A cutter head is bolted to the hollow end of a robot's arm. Each bolt needs a solid path through the arm, so that the thin walls aren't crushed.

The arm's side walls have outer faces 106 mm apart. The head's two cheeks straddle them, with inner faces 115.8 mm apart; a shim of about 0.9 mm fills each side at assembly.

Requirements:
1. Take an M16 fitted bolt with a 17 mm shank, tightened to 95 kN.
2. Pass 20 kN of shear at each end from bolt to arm wall.
3. Neighbouring bolts stand 50 mm apart.
4. Leave no slack, for the cutter shakes the joint.
5. Keep water out of the arm. 120 pieces a year.

Clamping force sets the cross-section. With 28 mm outside, a 0.5 mm chamfer there and an 18 mm hole in the shim that lies against it, each end bears on 318 mm², so 95 kN presses it with about 300 MPa. S355 carries that, but there is little to spare, and a thinner sleeve would yield.

Bright bar of 28 mm is already true on the outside, so it is only cut off, faced, chamfered and drilled. Neighbours at 50 mm are left 22 mm apart, enough to weld round each.

The length is 114 mm. That stands 4 mm out of each arm wall, so the shims and cheeks bear on the sleeve's end and clear the weld. The weld also seals the arm. Afterwards the bore is reamed together with the cheeks, so that the fitted shank carries shear without slack. A bore drilled to the finished 17 mm would leave the reamer nothing to cut, so the sleeve is drilled to 16 mm only, and the cheeks' designer is asked for 16 mm holes too. Once the sleeve is welded in and the head is in place, they are opened together to 16.75 mm and reamed to 17 H7.

The part in CadQuery (millimetres):

```python
"""Bolt sleeve."""

import cadquery as cq

SLEEVE_D = 28
SLEEVE_L = 114
SLEEVE_BORE = 16  # reamed to 17 H7 together with the cheeks, after welding


def collar(d, bore, length, edge=0.5):
    return (
        cq.Workplane("XY")
        .circle(d / 2)
        .circle(bore / 2)
        .extrude(length)
        .faces("<Z or >Z")
        .edges()
        .chamfer(edge)
    )


def make_bolt_sleeve():
    return collar(SLEEVE_D, SLEEVE_BORE, SLEEVE_L)


result = make_bolt_sleeve()
```
